This part closes the front of a bench water bath and carries half its weight to the bench.

Datum: bench level, mid-width, the part's rear edge. Depth runs forward.

- Steel casing: 328 mm wide, from 19.5 to 245.4 mm high, with lower corners of 38 mm radius, entering 12 mm. Its end flanges have 3.9 mm holes at (±149, 120), (±149, 202) and (±70, 35).
- Tank rim overhead: underside 250 mm up; it must not rest on this part. The tank wall reaches 12.3 mm forward.
- Two rubber pads, 16 mm across and 2 mm thick, at x = ±116, 10 mm forward.
- Drain socket: M18 thread at (-130, 37), flange 30 mm across, seated 16 mm forward.
- Its loose hose insert, 10.6 mm thick, parks upright above the socket, 25 mm forward, and is pulled off by hand.
- Load: 48 N down at each of the four side holes, for years, near a rim at up to 80 °C.
- Wiped with detergent and ethanol.
- 2,000 a year.

The load is small but permanent and warm, so creep decides the shape. I mould a shell in PC-ABS with 3 mm walls, 335 mm wide and 30 mm deep.

Six bosses reach back to the casing's flanges. A side boss is 15 mm long; bare, it would carry 48 x 15 / 39 mm³ = 18 MPa at its root. Upright gussets, 1.7 mm thick and about 42 mm tall at the root, keep it to about 3 MPa at most. They are thin so that the face doesn't sink.

The top ends at 249.4 mm, 0.6 mm under the rim, and is cut back round the tank.

A recess 14 mm deep takes the socket. Above it, two sprung jaws 2.2 mm thick hold the insert. Each gives 0.5 mm over 11.2 mm: 1.5 x 2.2 x 0.5 / 11.2² = 1.3% strain. A window behind the jaws lets the core form their undercut without a slide. The face also has a shallow badge field.

CAD program (CadQuery, mm):

```python
"""Front panel."""

from math import radians, sqrt, tan
import cadquery as cq

PAINT = 0.1  # room for the powder coat
RIM_Z = 255
LIP = 5
TANK_DEPTH = 195
MOUTH_W, MOUTH_L, MOUTH_R = 300, 503, 32
FLOOR_Z = RIM_Z - TANK_DEPTH
CASE_Y = 252
CASE_TOP = RIM_Z - LIP - PAINT
PANEL_TOP = CASE_TOP - 0.5  # the rim lies on the steel ledges, clear of the end panels
PANEL_SCREWS = [(s * x, z) for s in (-1, 1) for x, z in ((149, 120), (149, 202), (70, 35))]
PANEL_SCREW_HOLE = 3.9
GUSSET_SPAN, GUSSET_TIP = 44, (1.2, 8)  # on the bosses of the casing's side walls, which carry the full bath
PANEL_W, PANEL_Y, PANEL_DEPTH, PANEL_R, PANEL_WALL = 335, 240, 30, 54, 3
BEVEL_DEPTH, FRONT_W, FRONT_Z, FRONT_R = 10, 307, 32, 26
ARCH_W, ARCH_H, RIB_T = 178, 16, 1.7
FOOT_H = 2
BADGE_W, BADGE_H, BADGE_Z, BADGE_DEPTH = 129, 50, 73, 0.8
DRAIN_X, DRAIN_Z, DRAIN_HOLE = -130, 37, 18.4
KEYHOLE_D, KEYHOLE_W, KEYHOLE_TOP, KEYHOLE_DEPTH = 39, 22, 100, 14
INSERT_Z, INSERT_OUT, INSERT_NOSE, INSERT_D = 53, 25, 20, 10.6
BARB_D = 11.2  # crests for hose of 9.5 bore
CLIP_W, CLIP_T, CLIP_CATCH, CLIP_SEATS = 4.5, 2.2, 0.5, {9.5: INSERT_D, 36: BARB_D}
CLIP_AT = (DRAIN_X, INSERT_Z + INSERT_NOSE - CLIP_W / 2, PANEL_DEPTH - KEYHOLE_DEPTH)


def shield(z, width, low, high, radius):
    """A section of an end panel: square shoulders and round lower corners."""
    return (
        cq.Workplane("XY", origin=(0, 0, z))
        .moveTo(-width / 2, high)
        .lineTo(-width / 2, low + radius)
        .tangentArcPoint((radius, -radius))
        .lineTo(width / 2 - radius, low)
        .tangentArcPoint((radius, radius))
        .lineTo(width / 2, high)
        .close()
        .val()
    )


def drafted(outline, start, end, angle, grow=0):
    """The outline, grown by grow at z = start and narrowing by the draft angle to z = end."""
    less = abs(end - start) * tan(radians(angle))
    sections = [
        outline(grow).moved(cq.Location((0, 0, start))),
        outline(grow - less).moved(cq.Location((0, 0, end))),
    ]
    return cq.Workplane(obj=cq.Solid.makeLoft(sections, True))


def arch(grow):
    """The gap between a panel's feet, and the flat soles under them."""
    top, sole = ARCH_H + grow, FOOT_H + 0.2 + grow
    x = (ARCH_W + grow) / 2
    foot = x + top - sole  # the arch's flanks lean at 45 degrees
    points = [
        (-PANEL_W / 2, sole - 30),
        (PANEL_W / 2, sole - 30),
        (PANEL_W / 2, sole),
        (foot, sole),
        (x, top),
        (-x, top),
        (-foot, sole),
        (-PANEL_W / 2, sole),
    ]
    inner = cq.selectors.BoxSelector((1 - PANEL_W / 2, sole - 1, -1), (PANEL_W / 2 - 1, sole + 1, 1))
    return (
        cq.Sketch()
        .polygon(points + points[:1])
        .vertices(">Y")
        .fillet(14 + grow)
        .reset()
        .vertices(inner)
        .fillet(10 - grow)
        .reset()
        .wires()
        .val()
    )


def keyhole(grow):
    """The recess for the drain socket and its parked insert."""
    socket, slot, corner = KEYHOLE_D / 2 + grow, KEYHOLE_W / 2 + grow, 6 - grow
    top = KEYHOLE_TOP - DRAIN_Z + grow
    # centre of the fillet between socket and slot, and its point of contact with the socket
    x = slot + corner
    y = sqrt((socket + corner) ** 2 - x**2)
    touch_x, touch_y = (v * socket / (socket + corner) for v in (x, y))
    return (
        cq.Workplane("XY", origin=(DRAIN_X, DRAIN_Z, 0))
        .moveTo(slot, y)
        .lineTo(slot, top - slot)
        .threePointArc((0, top), (-slot, top - slot))
        .lineTo(-slot, y)
        .tangentArcPoint((-touch_x, touch_y), relative=False)
        .threePointArc((0, -socket), (touch_x, touch_y))
        .tangentArcPoint((slot, y), relative=False)
        .close()
        .val()
    )


def panel_ribs(ceiling):
    """Ribs that hang from the ceiling and narrow away from it."""
    plane = cq.Plane(origin=(0, 170, ceiling), xDir=(1, 0, 0), normal=(0, 0, -1))
    uprights = cq.Workplane(plane).rarray(90, 1, 3, 1).rect(RIB_T, 130).extrude(8, taper=1)
    return uprights.union(cq.Workplane(plane).rect(270, RIB_T).extrude(8, taper=1))


def boss_gussets(seat, ceiling):
    """A gusset above and one below a screw boss; they end just short of its seat."""
    return (
        cq.Workplane("XY", origin=(0, 0, seat + 0.5))
        .rect(*GUSSET_TIP)
        .workplane(offset=ceiling + 1 - seat - 0.5)
        .rect(RIB_T, GUSSET_SPAN)
        .loft(ruled=True)
        .cut(cq.Workplane("XY").circle(PANEL_SCREW_HOLE / 2).extrude(2 * PANEL_DEPTH))
    )


def panel_outside():
    """An end panel before it is hollowed: y is the height, z runs from its open edge to its face."""
    sections = [
        shield(0, PANEL_W, 0, PANEL_TOP, PANEL_R),
        shield(PANEL_DEPTH - BEVEL_DEPTH, PANEL_W - 0.6, 0.3, PANEL_TOP - 0.3, PANEL_R - 0.3),
        shield(PANEL_DEPTH, FRONT_W, FRONT_Z, PANEL_TOP - 1, FRONT_R),
    ]
    body = cq.Workplane(obj=cq.Solid.makeLoft(sections, True)).edges(">Z").fillet(2)
    body = body.cut(drafted(arch, PANEL_DEPTH, -2, 0.6))

    badge = (
        cq.Workplane("XY", origin=(0, BADGE_Z, PANEL_DEPTH))
        .rect(BADGE_W, BADGE_H)
        .extrude(-BADGE_DEPTH)
        .edges("|Z")
        .edges("(<X and <Y) or (>X and >Y)")
        .fillet(12)
    )
    body = body.cut(badge)
    body = body.cut(drafted(keyhole, PANEL_DEPTH + 1, PANEL_DEPTH - KEYHOLE_DEPTH, 2))

    # the insert's clip, with its lead-in
    clip = (
        cq.Workplane("XY", origin=CLIP_AT)
        .rect(INSERT_D + 2 * CLIP_T + 0.2, CLIP_W + 0.1)
        .extrude(KEYHOLE_DEPTH - 0.5, taper=0.6)
    )
    throat = INSERT_D / 2 - CLIP_CATCH
    lead_in = (
        cq.Workplane("XZ", origin=(DRAIN_X, CLIP_AT[1], INSERT_OUT + 2.2))
        .polyline([(-throat, 0), (throat, 0), (throat + 1.2, 2.5), (-throat - 1.2, 2.5)])
        .close()
        .extrude(CLIP_W, both=True)
    )
    body = body.union(clip).cut(lead_in)

    for z, d in CLIP_SEATS.items():  # two ribs bear on the insert's back
        rib = (
            cq.Workplane("XY", origin=(DRAIN_X, INSERT_Z + z, CLIP_AT[2]))
            .rect(INSERT_D, RIB_T)
            .extrude(INSERT_OUT - d / 2 - CLIP_AT[2], taper=1)
        )
        body = body.union(rib)
    return body


def panel_room():
    """The hollow behind an end panel, less its ribs and bosses"""
    wall, ceiling = PANEL_WALL, PANEL_DEPTH - PANEL_WALL
    sections = [
        shield(-1, PANEL_W - 2 * wall, wall, PANEL_TOP - wall, PANEL_R - wall),
        shield(ceiling - BEVEL_DEPTH + 1.2, PANEL_W - 2 * wall - 0.6, wall + 0.3, PANEL_TOP - wall - 0.3, PANEL_R - wall - 0.3),
        shield(ceiling, FRONT_W - 1.4, FRONT_Z + 0.7, PANEL_TOP - wall - 0.8, FRONT_R - 0.7),
    ]
    room = cq.Workplane(obj=cq.Solid.makeLoft(sections, True)).edges(">Z").fillet(1)
    room = room.cut(drafted(arch, PANEL_DEPTH, -2, 0.6, wall))
    room = room.cut(panel_ribs(ceiling))

    seat = CASE_Y - PANEL_Y
    boss = (
        cq.Workplane("XZ")
        .polyline([(1.45, seat), (3.5, seat), (3.7, ceiling + 1), (0, ceiling + 1), (0, ceiling - 0.5), (1.3, ceiling - 0.5)])
        .close()
        .revolve(360, (0, 0, 0), (0, 1, 0))
    )
    gussets = boss_gussets(seat, ceiling)
    for x, z in PANEL_SCREWS:
        room = room.cut(boss.translate((x, z, 0)))
        if z > FLOOR_Z:
            room = room.cut(gussets.translate((x, z, 0)))

    # the top wall is cut back round the tank
    mouth = (
        cq.Workplane("XY", origin=(0, PANEL_TOP, -PANEL_Y))
        .box(MOUTH_W + 4, 4 * wall, MOUTH_L + 4)
        .edges("|Y")
        .fillet(MOUTH_R + 2)
    )
    room = room.union(mouth)

    room = room.cut(drafted(keyhole, PANEL_DEPTH + 1, ceiling - KEYHOLE_DEPTH, 2, wall))
    drain = (
        cq.Workplane("XY", origin=(DRAIN_X, DRAIN_Z, seat - 2 * wall))
        .circle(DRAIN_HOLE / 2)
        .extrude(4 * wall)
    )
    # the clip's seat, and the window that forms it
    r = INSERT_D / 2
    foot = r + 14 * tan(radians(0.6))
    clip_seat = (
        cq.Workplane("XZ", origin=(DRAIN_X, CLIP_AT[1], INSERT_OUT))
        .moveTo(-foot, -14)
        .lineTo(foot, -14)
        .lineTo(r, 0)
        .threePointArc((0, r), (-r, 0))
        .close()
        .extrude(CLIP_W / 2 + 1, both=True)
    )
    return room.union(drain).union(clip_seat)


result = panel_outside().cut(panel_room())
```
